- One sheet of a servo motor's rotor core, which is 45 mm long and carries two rows of ten magnets.
- Shaft: 21.94 mm, with one keyway 3.2 mm wide whose floor lies 9.6 mm from the axis.
- Magnets: arcs of 33°, glued at a radius of 17.38 mm, 1.8 mm thick at their edges. They need locating round the core.
- The second row must stand 3° from the first, to cancel cogging.
- 7.2 N m peak passes from core to shaft, up to 5,000 rpm.
- Tooling money is short: the fewer dies the better.
- 6,000 rotors a year.

Two rows 3° apart would normally mean two sheets or two keyways. Here the key tab lies 1.5° off a pole's centre, so the same sheet turned over moves its poles 3°. One die serves both rows.

The sheet is 0.5 mm M400-50A. The rotor's flux is nearly steady, so a thinner grade would gain little. A compound die cuts bore and rim in one stroke, which keeps the magnets' seat true to the shaft.

- The rim is 34.7 mm across, with 0.03 mm left for glue.
- Ten ribs, 0.75 mm wide and 0.6 mm high, stand in the gaps between magnets, which are about 0.9 mm wide. They set the spacing and stay well below the magnets' edges.
- The tab is 3.1 mm wide. Over 45 mm of core, peak torque loads its side with only about 18 MPa.

The model, in FreeCAD:

```python
"""Rotor lamination."""

import FreeCAD as App
import Part
from FreeCAD import Vector

CORE_BORE = 22
KEY_W = 3.2
KEY_DEEP = 1.5
POLES = 10
STAGGER = 3
CORE_D = 34.7
ROTOR_SHEET = 0.5
POLE_RIB_W, POLE_RIB_H, KEY_PLAY = 0.75, 0.6, 0.1

Z_AXIS = Vector(0, 0, 1)


def rounded_block(x, length, width, radius):
    """Sheet-thick block centred on (x, 0), with rounded upright edges."""
    block = Part.makeBox(length, width, ROTOR_SHEET, Vector(x - length / 2, -width / 2, 0))
    upright = [e for e in block.Edges if e.BoundBox.ZLength > ROTOR_SHEET / 2]
    return block.makeFillet(radius, upright)


def keyed_bore():
    bore = Part.makeCylinder(CORE_BORE / 2, ROTOR_SHEET)
    key = rounded_block(CORE_BORE / 2 + KEY_PLAY + 0.1, 2 * KEY_DEEP, KEY_W - KEY_PLAY, 0.3)
    return bore.cut(key)


# The first rib sits on the cylinder's seam; the whole ring is then turned
rib = rounded_block(CORE_D / 2, 2 * POLE_RIB_H, POLE_RIB_W, 0.25)
ribs = [rib.rotated(Vector(0, 0, 0), Z_AXIS, i * 360 / POLES) for i in range(POLES)]
lamination = Part.makeCylinder(CORE_D / 2, ROTOR_SHEET).multiFuse(ribs).removeSplitter()
lamination.rotate(Vector(0, 0, 0), Z_AXIS, 180 / POLES + STAGGER / 2)
lamination = lamination.cut(keyed_bore())

result = lamination.removeSplitter()
Part.show(result)
```
